When a robot's turret overruns its range, a lug on it strikes this part and pushes it round the turning axis into a rubber buffer. From that axis at the deck's underside, x to the rear: the lug's sides and the buffers' end faces bear on two upright planes, inclined 19° to either side of x and passing 11.2 mm from the axis. The lug reaches in to 52 mm radius and down to 12 mm above the datum. The deck is 10 mm thick, with a curved slot from 48 to 60.5 mm radius. Below it there are 26 mm of height, a way out to 60.5 mm radius, and a clear ring from 37 to 43 mm radius that extends 80° to each side. The buffers push back 16 mm below the datum. The blow is 2.9 kN, centred 17 mm above the datum. 1,000 a year, greased, seldom moved.

The lug hits above the deck and the buffer pushes back below it, 33 mm lower, so the piece wants to tip with 2,900 x 0.033 = 96 N m. A curved guide bar, 5 mm thick at 40 mm radius and 50° long to each side, holds it upright. Its tips are 61 mm apart and bear on deck and floor with about 1.6 kN each.

The body is a wedge whose flanks follow the two given planes, so lug and buffer both meet it flat. Its outer part, from 48.5 to 60 mm radius, rises through the slot as a nose, 11.5 mm above the deck.

At the nose's root the section modulus is about 300 mm³, so 2,900 x 17 / 300 = 165 MPa. That is far below what quenched and tempered 42CrMo4 bears. The neck between wedge and bar has more to bear: it is 6.2 mm wide and 25.5 mm tall, and the 96 N m twist it with 96,000 / (0.28 x 25.5 x 6.2²) = 350 MPa of shear. That calls for a yield strength of 350 x 1.73 = 606 MPa, so the steel must be tempered to one of at least 800 MPa. Wedge, bar and nose would be slow to mill from solid steel, so I have it investment cast, then zinc plated.

CAD program (CadQuery, mm):

```python
"""J1 stop slider. A wedge between the two buffers, on a curved guide bar; its outer part rises through the deck as the nose."""

import math
import cadquery as cq

RANGE = {"J1": (-160, 160), "J2": (-120, 120), "J3": (19, 160), "J4": (-160, 160), "J5": (-120, 120), "J6": (-360, 360)}
OVERRUN = {"J1": 1, "J2": 0.5, "J3": 0.5}  # degrees from a soft limit to its buffer
LEAD_IN = 0.5
DECK_T = 10
STOP_R, STOP_NOSE_W, STOP_NOSE_H, STOP_NOSE_IN = 56, 14, 11.5, 48.5  # at that radius the nose's middle is half this width from each flank; the nose stands so high over the deck
STOP_FLANK = 180 - RANGE["J1"][1] - OVERRUN["J1"]  # at this angle the nose's flanks lie flat on the lug's
STOP_LUG_HALF = STOP_R * math.sin(math.radians(STOP_FLANK)) - STOP_NOSE_W / 2
SLIDER_R = 60
SLIDER_PLAY = 0.5
SLIDER_FILLET = 1
GUIDE_R, GUIDE_T, GUIDE_SWEEP = 40, 5, 100  # the slider's curved bar keeps it upright between the deck and the housing's floor
STOP_BOX_DEPTH = 26


def polar(radius, angle):
    return radius * math.cos(math.radians(angle)), radius * math.sin(math.radians(angle))


def wedge(z, inner_r, height):
    """The sector between the flanks, from inner_r out to SLIDER_R."""
    inner, outer = [STOP_FLANK - math.degrees(math.asin(STOP_LUG_HALF / r)) for r in (inner_r, SLIDER_R)]
    return (
        cq.Workplane("XY", origin=(0, 0, z))
        .moveTo(*polar(inner_r, -inner))
        .lineTo(*polar(SLIDER_R, -outer))
        .threePointArc((SLIDER_R, 0), polar(SLIDER_R, outer))
        .lineTo(*polar(inner_r, inner))
        .threePointArc((inner_r, 0), polar(inner_r, -inner))
        .close()
        .extrude(height)
    )


foot_h = STOP_BOX_DEPTH - SLIDER_PLAY
guide_in, guide_out = GUIDE_R - GUIDE_T / 2, GUIDE_R + GUIDE_T / 2
guide = (
    cq.Workplane("XY", origin=(0, 0, -STOP_BOX_DEPTH))
    .moveTo(*polar(guide_out, -GUIDE_SWEEP / 2))
    .threePointArc((guide_out, 0), polar(guide_out, GUIDE_SWEEP / 2))
    .tangentArcPoint(polar(guide_in, GUIDE_SWEEP / 2), relative=False)
    .threePointArc((guide_in, 0), polar(guide_in, -GUIDE_SWEEP / 2))
    .tangentArcPoint(polar(guide_out, -GUIDE_SWEEP / 2), relative=False)
    .close()
    .extrude(foot_h)
)
foot = (
    guide.union(wedge(-STOP_BOX_DEPTH, GUIDE_R, foot_h))
    .edges("|Z")
    .filter(lambda e: e.Center().x > GUIDE_R)  # the flanks' ends, not the guide's
    .fillet(SLIDER_FILLET)
)
nose = (
    wedge(-SLIDER_PLAY, STOP_NOSE_IN, SLIDER_PLAY + DECK_T + STOP_NOSE_H)
    .edges("|Z")
    .fillet(SLIDER_FILLET)
    .faces(">Z")
    .edges()
    .chamfer(LEAD_IN)
)

result = foot.union(nose)
```
